This part holds one rotor's drive on a quadcopter arm. Datum: rotor axis, x outward, z = 0 at the foot of the motor can.

- Arm: 5 mm square tube, axis z = 11, end at x = -29.3.
- Motor: flat-sided can 12 x 10 x 25 mm, axis x = -16.2, flats facing ±y, pinion down. It sheds 3.4 W and runs 60 K above 35 °C air.
- Ball bearings: two, 3 x 6 x 2 mm, outer faces at z = -2 and 20.
- Gearwheel: 28.6 mm across, z = -2.5 to -5.5.
- Leg: against z = -2, 2 mm screws at (-19.3, ±10.5) and (19.4, 0).
- Motor cap: rests at (-25.8, 0), z = 20, 1.7 mm screw from below.
- Arm fairing: a rib reaching down to z = 15 needs an inward stop at x = -40.3.

Loads: 1.4 N lift, 24 mN·m, 20 N landing force at x = 16.4. Yearly: 200,000.

The can reaches 95 °C, where ABS would soften, so the material is PA6, injection moulded. Windows of 8 x 15.5 mm on both sides bare the can's flats to the air.

The motor's pocket needs draft to leave the mould, but the motor must sit true, so four narrow ribs grip it. Six ribs grip each bearing. Both seats lie in one tower, which a web ties to the motor pocket.

A ring 43 mm outside, 32 mm inside and 2 mm thick carries the leg's screws. Three thin spokes join it to the tower, and a guard beneath surrounds most of the wheel.

The tube enters a socket 13 mm deep, closed by a slit and a clamp screw. A landing puts 20 N x 52 mm = 1.04 N·m on it. The slit leaves 4 mm of the floor's width to bear on, so the peak pressure is 6 x 1,040/(4 x 13²) = 9.2 MPa. A 1.5 mm lug on the socket's roof stops the fairing.

CAD program (build123d, mm):

```python
"""Motor carrier."""

import functools
import math
from itertools import pairwise
from build123d import *

SQUARE = 255
ARM = SQUARE / math.sqrt(2)
Z_SPAR = 77  # height of the arm tube's axis above the ground
Z_RING = 66  # height of the ring's top above the ground; this part has its origin here, on the rotor's axis, with x outward
DRAFT = 0.6
WALL = 1.2
PILOT = {1.4: 1.1, 1.7: 1.35, 2: 1.6}  # for thread-forming screws
CLEAR = {1.4: 1.6, 1.7: 1.9, 2: 2.2}
BOSS = {1.4: 3.2, 1.7: 3.8, 2: 4.4}
SPAR = 5
SPAR_TO = 151
SPAR_SEAT = SPAR + 0.1  # the sockets, before their screws draw them shut
STOP_AT = 140
STOP_HEIGHT = 1.5
STOP_LEAD_IN = 0.3
MODULE = 0.4
PINION_TEETH = 11
GEAR_TEETH = 70
CENTRES = MODULE * (PINION_TEETH + GEAR_TEETH) / 2
RING_OUT, RING_IN, RING_THICK, SKIRT, SPOKE = 43, 32, 2, 3, 2
EAR_END, EAR_HALF, EAR_SCREW = -22.3, 12.5, (-19.3, 10.5)
MOTOR_D = 12
MOTOR_FLATS = 10
MOTOR_VENT, MOTOR_VENT_Z = (8, 15.5), 9.3  # windows that lay both flats of the can bare to the propeller's wash
BEARING_D = 6
BEARING_WIDTH = 2
TOWER_D = 9
TOWER_TOP = 20
CRUSH_RIB, CRUSH = 1, 0.1  # ribs that grip the bearings and the motor, and how far each is flattened
SOCKET_FROM, SOCKET_TO, SOCKET_Z = 138 - ARM, SPAR_TO - ARM, Z_SPAR - Z_RING
SOCKET_TOP = SOCKET_Z + SPAR / 2 + WALL
CLAMP_X, CLAMP_Z, CLAMP_PAD, SLIT = SOCKET_FROM + 4, SOCKET_Z - 5, 1.2, 1
CARRIER_KEEL = [(SOCKET_FROM, SOCKET_Z - 7.5), (CLAMP_X + 2.5, SOCKET_Z - 7.5), (CLAMP_X + 5, SOCKET_Z - 3.7), (SOCKET_TO - 1, SOCKET_Z - 3.7), (EAR_END - 1.5, -RING_THICK)]
CAP_SCREW_X = -25.8
CAP_POST = 20
LEG_SCREW = (19.4, 0)
BOTTOM = (Align.CENTER, Align.CENTER, Align.MIN)


def peg(d, z0, z1, mode=Mode.ADD, draft=DRAFT):
    """A round boss or hole at the current places: d across at z0, narrowing by its draft toward z1."""
    far = d / 2 - abs(z1 - z0) * math.tan(math.radians(draft))
    with Locations((0, 0, min(z0, z1))):
        if draft:
            Cone(*((d / 2, far) if z1 > z0 else (far, d / 2)), abs(z1 - z0), align=BOTTOM, mode=mode)
        else:
            Cylinder(d / 2, abs(z1 - z0), align=BOTTOM, mode=mode)


def slab(x, y, z, mode=Mode.ADD):
    """A block between two values on each axis."""
    with Locations((sum(x) / 2, sum(y) / 2, sum(z) / 2)):
        Box(abs(x[1] - x[0]), abs(y[1] - y[0]), abs(z[1] - z[0]), mode=mode)


def outline(points, plane=Plane.XY):
    """A flat face through the points, facing along the plane's normal."""
    area = sum(a[0] * b[1] - b[0] * a[1] for a, b in pairwise([*points, points[0]]))
    return Face(Wire.make_polygon([plane.from_local_coords(p) for p in (points if area > 0 else points[::-1])]))


def ring_outline(shrink=0.0):
    """The gear ring with its two ears."""
    r, corner = RING_OUT / 2 - shrink, Vector(EAR_END + shrink, EAR_HALF - shrink)
    touch = corner.normalized().rotate(Axis.Z, -math.degrees(math.acos(r / corner.length))) * r
    with BuildSketch() as ring:
        with BuildLine():
            Polyline(touch, corner, (corner.X, -corner.Y), (touch.X, -touch.Y))
            ThreePointArc((touch.X, -touch.Y), (r, 0), touch)
        make_face()
    return ring.sketch


def can_outline(grow):
    """The motor's flat-sided section, grown all round."""
    with BuildSketch() as can:
        Circle(MOTOR_D / 2 + grow)
        Rectangle(2 * MOTOR_D, MOTOR_FLATS + 2 * grow, mode=Mode.INTERSECT)
    return can.sketch


EAR_SCREWS = [(EAR_SCREW[0], way * EAR_SCREW[1]) for way in (1, -1)]
LEG_SCREWS = [*EAR_SCREWS, LEG_SCREW]
CARRIER_HALF = SPAR / 2 + WALL
CLAMP_SIDE = Plane((CLAMP_X, 0, CLAMP_Z), x_dir=(1, 0, 0), z_dir=(0, 1, 0))


@functools.cache
def carrier_socket():
    with BuildPart() as socket:
        slab((SOCKET_FROM - 1, SOCKET_TO), (-SPAR_SEAT / 2, SPAR_SEAT / 2), (SOCKET_Z - SPAR_SEAT / 2, SOCKET_Z + SPAR_SEAT / 2))
        with BuildSketch(Plane.YZ.offset(SOCKET_FROM - 0.1)):
            with Locations((0, SOCKET_Z)):
                Rectangle(SPAR + 0.7, SPAR + 0.7)
        extrude(amount=0.7, taper=30)
    return socket.part


def bearing_seat(face, way):
    """The room for a bearing, from the tower's end inward: a lead-in, and a bore with six ribs."""
    with BuildPart() as seat:
        peg(BEARING_D - CRUSH / 2, face, face + way * BEARING_WIDTH, draft=0)
        with PolarLocations((BEARING_D + CRUSH_RIB) / 2 - CRUSH, 6):
            peg(CRUSH_RIB, face, face + way * BEARING_WIDTH, Mode.SUBTRACT, draft=0)
        peg(BEARING_D + 0.4, face, face + way * 0.4, draft=45)
    return seat.part


@functools.cache
def carrier_hollows():
    """What opens downward: the clamp's slit, the well of the cap's screw and the lower bearing's seat."""
    with BuildPart() as hollows:
        with BuildSketch(Plane.XY.offset(CLAMP_Z - 3)):
            with Locations((SOCKET_TO - 1, 0)):
                Rectangle(SOCKET_TO - SOCKET_FROM, SLIT + 0.15, align=(Align.MAX, Align.CENTER))
        extrude(amount=SOCKET_Z - SPAR / 2 - CLAMP_Z + 3, taper=DRAFT)
        with Locations((CAP_SCREW_X, 0)):
            peg(4, -RING_THICK, CAP_POST - 1.5)
        add(bearing_seat(-RING_THICK, 1))
    return hollows.part


@functools.cache
def carrier_vents():
    with BuildPart() as vents:
        with BuildSketch(Plane.XZ):
            with Locations((-CENTRES, MOTOR_VENT_Z)):
                RectangleRounded(*MOTOR_VENT, 1)
        extrude(amount=MOTOR_D, both=True)
    return vents.part


@functools.cache
def motor_pocket():
    """12.1 x 10.1 at its floor."""
    with BuildPart() as pocket:
        with BuildSketch():
            with Locations((-CENTRES, 0)):
                add(can_outline(0.05))
        extrude(amount=TOWER_TOP, taper=-0.9)
    return pocket.part


@functools.cache
def carrier_clamp_hole():
    with BuildPart() as hole:
        with Locations(CLAMP_SIDE):
            peg(3.6, CARRIER_HALF, MOTOR_D, draft=0)
            peg(CLEAR[1.7], 0, MOTOR_D, draft=0)
            peg(PILOT[1.7], -CARRIER_HALF - CLAMP_PAD - 0.2, 0, draft=0)
    return hole.part


def motor_rib():
    """A rib in the motor's pocket: its sides have draft, its narrow crest has none."""
    crest, top = MOTOR_D / 2 - CRUSH, TOWER_TOP - 5
    with BuildPart() as rib:
        extrude(outline([(-CRUSH_RIB / 2 + 0.1, -0.5), (CRUSH_RIB / 2 - 0.1, -0.5), (0.15, top), (-0.15, top)], Plane.YZ.offset(crest)), 0.7)
        split(bisect_by=Plane((crest, 0, top - 1), z_dir=(3, 0, -1)))
    return rib.part


with BuildPart() as arm:
    with BuildSketch(Plane.XY.offset(-RING_THICK)):
        with Locations((SOCKET_FROM, 0)):
            Rectangle(-CENTRES - SOCKET_FROM, 2 * CARRIER_HALF + 0.4, align=(Align.MIN, Align.CENTER))
    extrude(amount=SOCKET_TOP + RING_THICK, taper=DRAFT)
    extrude(outline([*CARRIER_KEEL, (0, -RING_THICK), (0, TOWER_TOP), (SOCKET_FROM, TOWER_TOP)], Plane.XZ), SPAR, both=True, mode=Mode.INTERSECT)
with BuildPart() as carrier:
    with BuildSketch():
        add(ring_outline())
        Circle(RING_IN / 2, mode=Mode.SUBTRACT)
        Rectangle(CENTRES, TOWER_D - 1, align=(Align.MAX, Align.CENTER))
        with Locations(*LEG_SCREWS):
            Circle(CLEAR[2] / 2, mode=Mode.SUBTRACT)
    extrude(amount=-RING_THICK)
    with BuildSketch(Plane.XY.offset(-RING_THICK)):  # guard round the gear, which centres the leg
        Circle(RING_IN / 2 + WALL)
        Circle(RING_IN / 2, mode=Mode.SUBTRACT)
        with Locations((-13, 0)):
            Rectangle(RING_IN, RING_OUT, align=(Align.MAX, Align.CENTER), mode=Mode.SUBTRACT)
    extrude(amount=-SKIRT)
    spoke = [(0, -RING_THICK), (RING_IN / 2 + 1, -RING_THICK), (RING_IN / 2 + 1, 0), (0, 4)]
    with BuildPart(mode=Mode.PRIVATE) as rib:
        extrude(outline([(-SPOKE / 2, -RING_THICK), (SPOKE / 2, -RING_THICK), (SPOKE / 2 - 0.2, 4), (0.2 - SPOKE / 2, 4)], Plane.YZ), RING_OUT)
        extrude(outline(spoke, Plane.XZ), SPOKE, both=True, mode=Mode.INTERSECT)
    with PolarLocations(0, 3, -90, 270):
        add(rib.part)
    peg(TOWER_D + 0.4, -RING_THICK, TOWER_TOP)
    with BuildSketch(Plane.XY.offset(-RING_THICK)):
        with Locations((-CENTRES, 0)):
            add(can_outline(0.15 + WALL))
    extrude(amount=TOWER_TOP + RING_THICK, taper=DRAFT)
    with Locations((CAP_SCREW_X, 0)):
        peg(6.2, SOCKET_TOP, CAP_POST)
    with BuildSketch():  # web from the motor to the tower
        Rectangle(CENTRES, WALL + 0.4, align=(Align.MAX, Align.CENTER))
    extrude(amount=TOWER_TOP - 2, taper=DRAFT)
    add(arm.part)
    face, crest = STOP_AT - ARM, SOCKET_TOP + STOP_HEIGHT  # lug that stops the fairing
    lug = [(face - WALL, SOCKET_TOP), (face, SOCKET_TOP), (face, crest - STOP_LEAD_IN), (face - STOP_LEAD_IN, crest), (face - WALL, crest)]
    extrude(outline(lug, Plane.XZ), SPAR / 2, both=True)
    with BuildSketch(Plane.XY.offset(CARRIER_KEEL[0][1])):  # pad that lengthens the clamp screw's thread
        with Locations((CLAMP_X, -CARRIER_HALF)):
            Rectangle(BOSS[1.7] + 0.4, 2 * CLAMP_PAD)
    extrude(amount=CLAMP_Z + BOSS[1.7] / 2 - CARRIER_KEEL[0][1], taper=DRAFT)
    add(motor_pocket(), mode=Mode.SUBTRACT)
    with Locations(*[Pos(-CENTRES, 0) * Rot(0, 0, turn) for turn in (35, -35, 145, -145)]):
        add(motor_rib())
    with Locations((-CENTRES, 0)):
        peg(6, -RING_THICK, 0, Mode.SUBTRACT, draft=0)
    peg(BEARING_D - 0.7, TOWER_TOP, -RING_THICK, Mode.SUBTRACT)
    with Locations((CAP_SCREW_X, 0)):
        peg(CLEAR[1.7], CAP_POST - 2, CAP_POST, Mode.SUBTRACT, draft=0)
    for hollow in (bearing_seat(TOWER_TOP, -1), carrier_socket(), carrier_hollows(), carrier_vents(), carrier_clamp_hole()):
        add(hollow, mode=Mode.SUBTRACT)

result = carrier.part
```
